At the front of a small crawler the rubber track turns round a free-running wheel, which also tensions it. Design that wheel.

- It runs on a fixed 15 mm axle with two 6002 bearings (32 outside, 9 wide), inner faces 24 apart, symmetrical about the track's middle.
- The belt's inner face lies 62 from the axle's centre.
- The belt has a smooth lane 30 wide in its middle, between two rows of lugs 14 high. The wheel may run only in this lane.
- Frame plates stand on both sides, 44 between their inner faces.
- Worst load, when a stone is caught in the track: 2.5 kN across the axle.
- Up to 2 m/s belt speed; soil and water get in.
- 40 a year are needed.

The lane decides the shape: a rim 26 wide and 124 across leaves 2 mm to the lugs on each side. Its edges are rounded by 2, so that a belt that wanders is led back and not cut.

The bearings need more width than the rim, so the hub is 42 wide and 42 across, with 1 mm to each frame plate. Each end has a 31.98 press seat, and a 28 mm bore between them leaves the shoulders. The 2.5 kN is shared evenly, 1.25 kN on each bearing, against 2.85 kN static.

I turn it from 6061: at 40 a year a casting would need a pattern and still the same turning. A solid disc would be heavier than the load asks, so six 25 mm holes on a 78 circle take out about 0.2 kg. They leave 10.5 mm of rim and 14 mm between neighbours.

CAD program (FreeCAD, mm):

```python
"""Idler."""

import math
import FreeCAD as App
import Part
from FreeCAD import Vector

BEARINGS = {688: (8, 16, 5), 6802: (15, 24, 5), 6805: (25, 37, 7), 6002: (15, 32, 9), 6005: (25, 47, 12)}
TIGHT = 0.02
LEAD_IN = 0.5
IDLER_D = 124
IDLER_W = 26
ARM_W = 42
WHEEL_BEARING = 6002


def polar(r, degrees):
    return r * math.cos(math.radians(degrees)), r * math.sin(math.radians(degrees))


def ring(r, count, start=0):
    return [polar(r, start + 360 * k / count) for k in range(count)]


def half_section(*points):
    """The half section of a turned piece. A point is (r, z)."""
    corners = [Vector(r, 0, z) for r, z in points]
    return Part.Face(Part.makePolygon(corners + corners[:1]))


def mirrored(*points):
    """The points of a half section, followed by their mirror image in z = 0."""
    return [*points, *[(r, -z) for r, z in reversed(points)]]


BEARING_SPAN = ARM_W / 2 - BEARINGS[WHEEL_BEARING][2]  # the wheel bearings' inner faces from the middle


def bearing_bores(half):
    """The inside of a hub with a wheel bearing at each end, from -half to the middle."""
    outer = (BEARINGS[WHEEL_BEARING][1] - TIGHT) / 2
    return [
        (round(outer) - 2, -BEARING_SPAN),
        (outer, -BEARING_SPAN),
        (outer, -half + LEAD_IN),
        (outer + LEAD_IN, -half),
    ]


def idler_section():
    half = ARM_W / 2
    return half_section(*mirrored(
        *bearing_bores(half),
        (21 - LEAD_IN, -half),
        (21, -half + LEAD_IN),
        (21, -IDLER_W / 2),
        (IDLER_D / 2, -IDLER_W / 2),
    ))


idler = idler_section().revolve(Vector(0, 0, 0), Vector(0, 0, 1), 360)

# rounded rim
rim = [e for e in idler.Edges if isinstance(e.Curve, Part.Circle) and abs(e.Curve.Radius - IDLER_D / 2) < 1e-6]
idler = idler.makeFillet(2, rim)

# lightening holes
holes = [Part.makeCylinder(25 / 2, IDLER_W, Vector(x, y, -IDLER_W / 2)) for x, y in ring(39, 6)]
idler = idler.cut(holes)

result = idler
Part.show(result)
```
